- Cushion between a metal arm and the back of the thumb's metacarpal, in a hand-worn measuring linkage.
- Datum: the arm's pivot, with x along the arm away from it.
- The arm's flat underside is free from x = 7 to 29.7. It is 7.8 mm wide at the near end (4.7 to one side, 3.1 to the other) and 10.6 from x = 9.7 on.
- Four M1.6 screw heads sit there in open wells, 1 mm below that face, at x = 12.2 and 27.2, 3.4 mm either side of the middle line.
- A strap pulls arm and thumb together with up to 20 N.
- Worn for an hour at a time on bare, sweating skin.
- Ten needed yearly.

Skin must not meet the arm's edges or its screw wells, so the pad covers most of the free underside: 22.7 mm long, widening from 7.1 to 10.6 mm. That is about 200 mm², and the strap's 20 N presses with 0.1 N/mm². Near the pivot up to 2 mm of the arm's edge stays bare, with part of two wells, held off the skin only by the foam's thickness.

It is soft foam rubber, 3 mm thick, so it can follow the rounded bone under a flat arm. The pad is one flat piece without holes; the screws are tightened first and it is glued over them. A laser cuts it from sheet without a die. The corners are rounded to 1.5 mm, since a sharp foam corner is where peeling would start.

CAD program (CadQuery, mm):

```python
"""Thumb pad. The arm's pivot is at X = Y = 0 and the arm runs toward -X, so x = 7 in the brief is X = -7 here. Z = 0 is the face glued to the arm."""

import cadquery as cq

COVE_R = 1.5
HEAVY_NOSE = 4
GUIDE_SIDE = 5.3
THUMB_SEAT_LENGTH = 20  # the block's length
KNUCKLE_RESERVE = 3.3
REAR_SHUT = 13
METACARPAL = 46
HEAVY_NECK = 3.1
ARM_GUIDE = METACARPAL - KNUCKLE_RESERVE - REAR_SHUT - THUMB_SEAT_LENGTH / 2  # from the swing's pivot to the guide's middle
ARM_END = ARM_GUIDE + THUMB_SEAT_LENGTH / 2
PAD_FROM = 7
PAD_T = 3

ARM_SIDES = GUIDE_SIDE, -GUIDE_SIDE


def pad():
    """The foam between the arm and the thumb's metacarpal. It covers the two far screws, and the two near the pivot in part."""
    corners = [(-PAD_FROM, HEAVY_NOSE), *[(-ARM_END, side) for side in ARM_SIDES], (-PAD_FROM, -HEAVY_NECK)]
    return cq.Workplane("XY").polyline(corners).close().extrude(PAD_T).edges("|Z").fillet(COVE_R)


result = pad()
```
